- The upright of a welding table clamp, on which the clamp's arm slides and locks by tilting.
- Heights from the table top:
  - The foot has a through mortise from -28.5 to +3 mm, with round ends, 25 mm across and 11.2 mm wide.
  - Above it is a pocket of 28 × 11.2 mm, up to +12 mm.
  - A set screw with a 5.5 mm dog, 4 mm long, enters the wide face at +6 mm.
- The arm's eye is 28.2 × 11.2 mm with R3 corners, and goes on from the top.
- The arm's top is 62 mm above the underside of its hanging pad, which must swing over work 300 mm high.
- Load: 5,000 N upward, 133 mm from the rail's middle, along the eye's long side. The eye's edges press with 37 kN.
- 10,000 a year, for a dusty shop with spatter.

Bending decides this part: 5,000 × 133 = 665,000 N mm. A 28 × 11 mm section on edge has a modulus of about 1,300 mm³, which gives 510 MPa. The tenon, at about 990 mm³, would see 670 MPa if it took the whole moment. C45 hardened to about 45 HRC carries this, and also resists the eye's edges.

Drawn profile gives the section with its R3 corners and shallow hollows, so each rail is only sawn, turned at both ends and drilled before hardening. The tenon is then ground to 25.03 mm, for a press fit in the 25 mm mortise. It runs out into the rail's edges on a 15 mm radius, because a square shoulder would raise the stress at the worst place.

The top is 400 mm above the table. The swing needs 362 mm, so 38 mm is left to clear the work. A 1 mm chamfer leads the eye on.

CAD program (FreeCAD, mm):

```python
"""Rail, standing along z from its lower end, which is 28.5 mm below the table top."""

import math

import FreeCAD as App
import Part
from FreeCAD import Vector

SPIGOT_L = 28.5
COLLAR_H = 12
EDGE_BREAK = 0.5
FOOT_H = SPIGOT_L + COLLAR_H
MORTISE_D = 25
POCKET_DEPTH = 9
SCREW_Z, SCREW_SINK_D = SPIGOT_L + COLLAR_H / 2, 9.5
RAIL_W, RAIL_T, RAIL_R = 28, 11, 3
FLANGE_W, HOLLOW_W, HOLLOW_DEPTH = 4.7, 17, 0.6
RAIL_TOP, TOP_FLAT_D = SPIGOT_L + 400, 26
TENON_D, TENON_L, TENON_LEAD, TENON_R = MORTISE_D + 0.03, FOOT_H - POCKET_DEPTH, 1.5, 15
SEAT_D, SEAT_Y = 5.6, HOLLOW_DEPTH - RAIL_T / 2  # takes the set screw's dog; the screw tightens in its countersink
RAIL_HALF = [(HOLLOW_W / 2, HOLLOW_DEPTH - RAIL_T / 2), (RAIL_W / 2 - FLANGE_W, -RAIL_T / 2), (RAIL_W / 2, -RAIL_T / 2, RAIL_R),
             (RAIL_W / 2, RAIL_T / 2, RAIL_R), (RAIL_W / 2 - FLANGE_W, RAIL_T / 2), (HOLLOW_W / 2, RAIL_T / 2 - HOLLOW_DEPTH)]
RAIL_SECTION = RAIL_HALF + [(-x, -y, *r) for x, y, *r in RAIL_HALF]


def outline(corners):
    """A face from corners, rounded where they have a radius."""
    points = [Vector(c[0], c[1], 0) for c in corners]
    arcs, starts, ends = [], [], []
    for i, (x, z, *radius) in enumerate(corners):
        corner = points[i]
        start = end = corner
        arc = None
        if radius:
            r = radius[0]
            back = (points[i - 1] - corner).normalize()
            ahead = (points[(i + 1) % len(points)] - corner).normalize()
            half = back.getAngle(ahead) / 2
            start = corner + back * (r / math.tan(half))
            end = corner + ahead * (r / math.tan(half))
            middle = corner + (back + ahead).normalize() * (r / math.sin(half) - r)
            arc = Part.Arc(start, middle, end).toShape()
        arcs.append(arc)
        starts.append(start)
        ends.append(end)

    edges = []
    for i, arc in enumerate(arcs):
        if arc:
            edges.append(arc)
        edges.append(Part.LineSegment(ends[i], starts[(i + 1) % len(starts)]).toShape())
    return Part.Face(Part.Wire(edges))


rail = outline(RAIL_SECTION).extrude(Vector(0, 0, RAIL_TOP))

# Turned to a tenon below, chamfered on top
turned = [(0, 0), (TENON_D / 2 - EDGE_BREAK, 0), (TENON_D / 2, TENON_LEAD), (TENON_D / 2, TENON_L + TENON_R, TENON_R),
          (RAIL_W, TENON_L + TENON_R), (RAIL_W, RAIL_TOP + TOP_FLAT_D / 2 - RAIL_W), (TOP_FLAT_D / 2, RAIL_TOP), (0, RAIL_TOP)]
profile = outline(turned)
# Stood up on the YZ plane, where the seam of the turned faces misses the rail
profile.Placement = App.Placement(Vector(0, 0, 0), App.Rotation(Vector(1, 1, 1), 120))
rail = rail.common(profile.revolve(Vector(0, 0, 0), Vector(0, 0, 1), 360))

seat = Vector(0, SEAT_Y, SCREW_Z)
rail = rail.cut(Part.makeCylinder(SEAT_D / 2, RAIL_T, seat, Vector(0, 1, 0)))
# 90 degree countersink
rail = rail.cut(Part.makeCone(SCREW_SINK_D / 2, SEAT_D / 2, (SCREW_SINK_D - SEAT_D) / 2, seat, Vector(0, 1, 0)))

result = rail.removeSplitter()
Part.show(result)
```
